- A machine cabinet needs its top closed against dust and dropped screws, while a lift works through it.
- Datum: the cabinet's centre. The side and end panels outline a plan 770 mm long, 530 wide at the ends and 542 wide over the middle 570, with 14.5 mm corners.
- The panels' inward flanges, 26 mm wide and 1.5 thick, lie under this part. Below them is a 12 mm aluminium deck, 524 x 760 mm.
- Four 35 mm lift shafts rise at (±195, ±280); their snap-in wipers need 45 mm holes in 1.5 mm sheet.
- A moving cable tube rises at (110, 340); its grommet needs a 34 mm hole.
- An aluminium rim will be welded round the edge.
- No load beyond a resting hand. 20 a year.

This is a lid, so a flat sheet is enough: the deck just below backs it. The wipers settle the thickness at 1.5 mm. 5052 welds well to the aluminium rim, which also stiffens the edge, so the sheet needs no folds of its own. Laser cutting makes the outline and every hole in one go.

The outline follows the panels, corners included, so that no step shows.

Ten 4.5 mm holes take M4 screws down into the deck: three along each long side at x ±254 and 220 mm pitch, and two at each end at (±120, ±370). They pass through the panels' flanges on the way, so the same screws clamp sheet and panels. All lie 8 to 10 mm inside the deck's edge.

CAD program (build123d, mm):

```python
"""Top sheet."""

from types import SimpleNamespace as Sizes
from build123d import *

CLEAR = {2: 2.4, 2.5: 2.9, 3: 3.4, 4: 4.5, 5: 5.5, 6: 6.6, 8: 9, 10: 11, 12: 13.5, 16: 17.5}
SKIN = 1.5  # cabinet sheet


def row(count, pitch, middle=0):
    return [middle + (k - (count - 1) / 2) * pitch for k in range(count)]


def grid(us, vs):
    return [(u, v) for u in us for v in vs]


def both(value):
    return [value, -value]


CENTRE = [(0, 0)]
REAR = Sizes(x=265, bulge=271, y=385, crease=285, seam=235, r=13, bottom=362, top=1003, rim=1034, flange=26)
SIDE_SCREWS, END_SCREWS = grid(both(254), row(3, 220)), grid(both(120), both(370))
DECK_CABLE_AT = (110, 340)
DECK_CABLE_D = 34
SHAFT_D, SHAFTS = 35, grid(both(195), both(280))
CUT = Mode.SUBTRACT
WAY = {"+x": (1, 0, 0), "-x": (-1, 0, 0), "+y": (0, 1, 0), "-y": (0, -1, 0), "+z": (0, 0, 1), "-z": (0, 0, -1)}
UNDER_FACE = (Align.CENTER, Align.CENTER, Align.MAX)


def across(axis, level):
    """The sketch plane square to an axis; its u and v are the other two axes, in the order x, y, z."""
    return {"x": Plane.YZ.offset(level), "y": Plane.XZ.offset(-level), "z": Plane.XY.offset(level)}[axis]


def spots(side, level, points=CENTRE):
    """Places on the face that looks toward side, each with its z out of that face."""
    k = "xyz".index(side[1])
    return [Plane((*p[:k], level, *p[k:]), WAY["+y" if k == 0 else "+x"], WAY[side]).location for p in points]


def outline(corners):
    """A sketch through corners (u, v) or (u, v, radius)."""
    with BuildSketch() as sketch:
        area = sum(a[0] * b[1] - a[1] * b[0] for a, b in zip(corners, [*corners[1:], corners[0]]))
        Polygon(*[c[:2] for c in (corners if area > 0 else corners[::-1])], align=None)
        for u, v, radius in (c for c in corners if len(c) == 3 and c[2]):
            fillet(sketch.vertices().sort_by_distance((u, v, 0))[0], radius)
    return sketch.face()


def prism(sketch, axis, start, end, mode=Mode.ADD):
    extrude(across(axis, min(start, end)) * sketch, abs(end - start), dir=WAY["+" + axis], mode=mode)


def holes(side, level, points, d, depth, sink=None):
    """Holes into the face that looks toward side; sink is a counterbore's diameter and depth."""
    for size, deep in [(d, depth), sink] if sink else [(d, depth)]:
        with Locations(spots(side, level, points)):
            Cylinder(size / 2, deep, align=UNDER_FACE, mode=CUT)


def cabinet_side(start):
    return [(start, -REAR.y), (REAR.x, -REAR.y), (REAR.bulge, -REAR.crease), (REAR.bulge, REAR.crease), (REAR.x, REAR.y), (start, REAR.y)]


side = [(x, y, REAR.r + SKIN) for x, y in cabinet_side(0)[1:-1]]
with BuildPart() as sheet:
    prism(outline(side + [(-x, -y, r) for x, y, r in side]), "z", 0, SKIN)
    holes("+z", SKIN, SHAFTS, SHAFT_D + 10, SKIN)
    holes("+z", SKIN, [DECK_CABLE_AT], DECK_CABLE_D, SKIN)
    holes("+z", SKIN, SIDE_SCREWS + END_SCREWS, CLEAR[4], SKIN)

result = sheet.part
```
